A leather flap over a 32 mm suction port needs a part on top that shuts it, and that opens it when the pump is to be drained. Take the port's axis and the leather's upper face as datum. The flap is 46 mm across and hangs on a 40 mm wide hinge at its back; a 1/4-20 screw comes up through the centre and stands 9.5 mm above the leather. For draining, a plunger comes down to about 9 mm above the leather, its lower edge a flat ring of 50 mm inner and 68 mm outer diameter. It leans about 3° there, to any side, as the pump's cap can be turned. That press must tip the flap up, but at higher plunger positions the flap must work freely. The bore round it is 76.2 mm, the water is sandy, and the yearly need is 4,000.

Tipping the flap takes a lever behind its hinge, and shutting it takes mass, so one iron casting does both. The disc is 38 mm across and 10 mm thick, wide enough to back the leather over the port.

Its straight back, 16 mm behind the axis, is the edge it rocks on. From there a heel 14 mm wide reaches to 30 mm behind the axis, under the plunger's ring. The heel's top is 13.5 mm above the leather, so the plunger meets it only in its last 3.4 to 6.3 mm.

A single screw would let the weight turn and carry the heel off the hinge. Two pegs, 42 mm apart, straddle the hinge and prevent that. They stand in front of the bending line, so they rise with the flap. The underside is milled flat between them, and the thread runs through the full 10 mm.

The model, in CadQuery:

```python
"""Flap weight."""

from math import radians, tan
import cadquery as cq

IN = 25.4
DRAFT = 2
SLOPE = tan(radians(DRAFT))
SCREW = IN / 4
HINGE_W = 40
HINGE_Y = 16
WEIGHT_R, WEIGHT_T, WEIGHT_EDGE = 19, 10, 4
HEEL_Y, HEEL_Z, HEEL_R, HEEL_W, HEEL_L, HEEL_RISE = 27, 10.5, 3, 14, 14, 31
PEG_R, PEG_W, PEG_GAP, PEG_BAR_H = 3.5, 5, HINGE_W + 2, 5  # two pegs straddle the hinge and keep the heel over it
PEG_Y = HINGE_Y - PEG_R  # before the line of the bend, so they rise with the flap


def weight_back():
    """All that lies before the weight's straight back."""
    r, y = 2 * WEIGHT_R, HINGE_Y - 2 * WEIGHT_R * SLOPE
    return cq.Workplane("XY").polyline([(-r, -r), (r, -r), (r, y), (0, HINGE_Y), (-r, y)]).close().extrude(r)


def weight_outside():
    """A domed disc with a straight back to rock on, the heel that reaches over the hinge, and the bar that ends in the pegs."""
    profile = (
        cq.Sketch()
        .polygon([(0, 0), (WEIGHT_R, 0), (WEIGHT_R, WEIGHT_EDGE), (6, WEIGHT_T - 0.3), (0, WEIGHT_T), (0, 0)])
        .vertices(cq.selectors.NearestToPointSelector((WEIGHT_R, WEIGHT_EDGE, 0)))
        .fillet(2)
        .reset()
        .vertices(cq.selectors.NearestToPointSelector((6, WEIGHT_T - 0.3, 0)))
        .fillet(10)
        .reset()
    )
    disc = cq.Workplane("XZ").placeSketch(profile).revolve(360, (0, 0, 0), (0, 1, 0))
    heel = (
        cq.Workplane("YZ")
        .center(HEEL_Y, HEEL_Z)
        .transformed(rotate=(0, 0, HEEL_RISE))
        .center(-HEEL_L / 2, 0)
        .slot2D(HEEL_L + 2 * HEEL_R, 2 * HEEL_R)
        .extrude(HEEL_W / 2, both=True, taper=DRAFT)
    )
    bar = (
        cq.Workplane("YZ")
        .center(PEG_Y, (PEG_BAR_H - PEG_R) / 2)
        .slot2D(PEG_BAR_H + PEG_R, 2 * PEG_R, 90)
        .extrude(PEG_GAP / 2 + PEG_W, both=True, taper=DRAFT)
    )
    return disc.intersect(weight_back()).union(heel).union(bar)


weight = (
    weight_outside()
    .cut(cq.Workplane("XY").box(PEG_GAP, 2 * WEIGHT_R, PEG_R, centered=(True, True, False)).translate((0, 0, -PEG_R)))
    .cut(cq.Workplane("XY").circle(SCREW / 2).extrude(WEIGHT_T + 1))
)

result = weight
```
